One leg, two jobs: the right front leg of a toy puppy, and the stand that holds a toy plane over its base. A child swaps it between the two.

Take the mouth of its seat as datum.
- Seat, the same size in both bodies: 8.47 × 4.97 mm and 4.5 mm deep. The puppy's has a 0.9 mm key in one corner, on the outer face and on the side toward which the leg leans, so that a left leg won't go in.
- Plane's gearbox: a faceted socket for a Ø2.8 pin, 4.3 mm deep. Its mouth is 27.5 mm from the datum and 6.5 mm to one side, with its axis parallel to the seat's.
- As a puppy's leg, the free end stands on the table, 31 mm from the datum.

Pulling the gearbox off takes about 16 N, and the leg must stay in its seat. 300,000 a year.

The seat has to hold harder than the gearbox's socket. The tang is 8.5 × 5.0 mm, 0.03 mm tight in both directions, which I estimate at 25 N against the gearbox's 16 N. It is 4.3 mm long, so the shoulder seats before the tang bottoms. One corner is cut by 1.0 mm to pass the key.

From an 11 × 5 mm shoulder the leg tapers and leans over by 6.5 mm to a 6 × 4 mm ankle. It ends in a pin of Ø2.8 × 3.5 mm. That pin plugs into the gearbox, and its rounded end is also the puppy's foot. At 16 N it carries 16 / 6.2 = 2.6 MPa.

A solid leg would sink and cool slowly, so the back is open and the walls are 1.1 mm. The tang is hollow the same way. ABS suits the push fit, and the open back draws straight off the mould's core.

CAD program (CadQuery, mm):

```python
"""Front leg right. It lies on its open back, which faces -Z. The seat's mouth is at y = 0: the tang points to +Y, and the leg runs along -Y and leans toward +X."""

import cadquery as cq

WALL = 1.1
DRAFT = 0.6
LEAD_IN = 0.3
PEG_D, PEG_L = 2.8, 3.5  # the pin at the leg's tip
TANG_W, TANG_T, TANG_L = 8.5, 5.0, 4.3  # the wide end of a leg
TANG_KEY = 1.0  # a front leg's tang has one corner cut off, so that it fits its own side of the chassis only
LEG_L, LEG_W, ANKLE_W, ANKLE_T, TOE_L = 27.5, 11, 6, 4, 2
FRONT_LEAN = 6.5

ankle = LEG_L - TOE_L


def section(down, width, thick, r, inset=0.0):
    if inset:
        top, bottom = width / 2 - inset - 0.45, width / 2 - inset + 0.1
        z = thick / 2 - inset
        cut = cq.Sketch().polygon([(-top, z), (-bottom, -3), (bottom, -3), (top, z), (-top, z)])
    else:
        cut = cq.Sketch().rect(width, thick)
    if r:
        cut = cut.vertices(">Y").fillet(r).reset()
    return cut.moved(cq.Location((FRONT_LEAN * min(down / ankle, 1), 0, down)))


hollow = (
    cq.Workplane("XZ")
    .placeSketch(
        section(WALL, LEG_W - 0.25, TANG_T, 0, WALL),
        section(ankle - 0.5, ANKLE_W, ANKLE_T, 0, WALL),
    )
    .loft(ruled=True)
)

leg = (
    cq.Workplane("XZ")
    .placeSketch(
        section(0, LEG_W, TANG_T, 2.2),
        section(ankle, ANKLE_W, ANKLE_T, 1.8),
        section(LEG_L, 3.8, 3.2, 1.4),
    )
    .loft(ruled=True)
    .cut(hollow)
)

peg = (
    cq.Workplane("XZ", origin=(FRONT_LEAN, -LEG_L, 0))
    .circle(PEG_D / 2)
    .extrude(PEG_L)
    .faces("<Y")
    .edges()
    .fillet(1.1)
)

tang = (
    cq.Workplane("XY")
    .box(TANG_W, TANG_L, TANG_T, centered=(True, False, True))
    .edges("|Y")
    .edges(">(1, 0, 1)")
    .chamfer(TANG_KEY)
    .faces(">Y")
    .edges()
    .chamfer(LEAD_IN)
)

pocket_y = (0.1, TANG_L + 1)
pocket = (
    cq.Workplane("XY", origin=(0, sum(pocket_y) / 2, -TANG_T / 2))
    .rect(TANG_W - 2 * WALL, pocket_y[1] - pocket_y[0])
    .extrude(TANG_T - WALL, taper=DRAFT)
)

result = leg.union(peg).union(tang).cut(pocket)
```
